Until its signal cable is plugged in, a motor's round connector needs protection from dust and splashes during shipping and fitting. The cover for it is pushed on and pulled off by hand, and users want to tie it to the motor so that it doesn't get lost.

The connector's shell is a plain cylinder, 15.8 mm across, which stands 8 mm above a flat plate. Toward the front of the motor, the next part begins 13 mm from the shell's axis; the other sides are free for at least 14 mm. There is no load but the hand. We ship one with each motor, 20,000 a year.

A cap that grips by itself needs no thread or clip, so I mould it in TPE. The bore is 15.4 mm at its closed end and widens to 15.6 mm near the mouth, so that it leaves the core. That is 0.4 to 0.2 mm under the shell, and the wall of 1.5 to 1.6 mm stretches over it. The mouth flares so that it starts easily. The bore is 8 mm deep, so the rim meets the plate just as the shell reaches the 1.4 mm top.

For the tether, a tab 2 mm thick stands out at one side with a 1.9 mm hole. It reaches 12.5 mm from the axis, inside the 13 mm free toward the front, and also gives the fingers something to pull.

The mould parts at the tab's underside, 5.4 mm up. The outside is widest there and tapers slightly both ways, so both halves release. The top edge is rounded by 1 mm.

CAD program (CadQuery, mm):

```python
"""Dust cap."""

import cadquery as cq

SHELL_D = 15.8
CAP_D, CAP_H, CAP_EDGE_R = 18.6, 9.4, 1
CAP_WALL, CAP_GRIP = 1.4, 0.4
CAP_TAB_X, CAP_TAB_R, CAP_TAB_HOLE, CAP_TAB_Z, CAP_TAB_T = 10.2, 2.3, 1.9, 5.4, 2

r, bore = CAP_D / 2, (SHELL_D - CAP_GRIP) / 2
cap = (
    cq.Workplane("XZ")
    .polyline([(0, CAP_H), (r - 0.06, CAP_H), (r, CAP_TAB_Z), (r - 0.06, 0), (bore + 0.4, 0), (bore + 0.09, 0.6), (bore, CAP_H - CAP_WALL), (0, CAP_H - CAP_WALL)])
    .close()
    .revolve(360, (0, 0), (0, 1))
    .faces(">Z")
    .edges()
    .fillet(CAP_EDGE_R)
)

# the tab for a tether
tab_outline = (
    cq.Sketch()
    .arc((-CAP_TAB_X, 0), CAP_TAB_R, 0, 360)
    .arc((0, 0), r - 0.3, 0, 360)
    .hull()
    .circle(r - CAP_WALL / 2, mode="s")
    .push([(-CAP_TAB_X - 0.2, 0)])
    .circle(CAP_TAB_HOLE / 2, mode="s")
    .reset()
)
tab = cq.Workplane("XY", origin=(0, 0, CAP_TAB_Z)).placeSketch(tab_outline).extrude(CAP_TAB_T)

result = cap.union(tab)
```
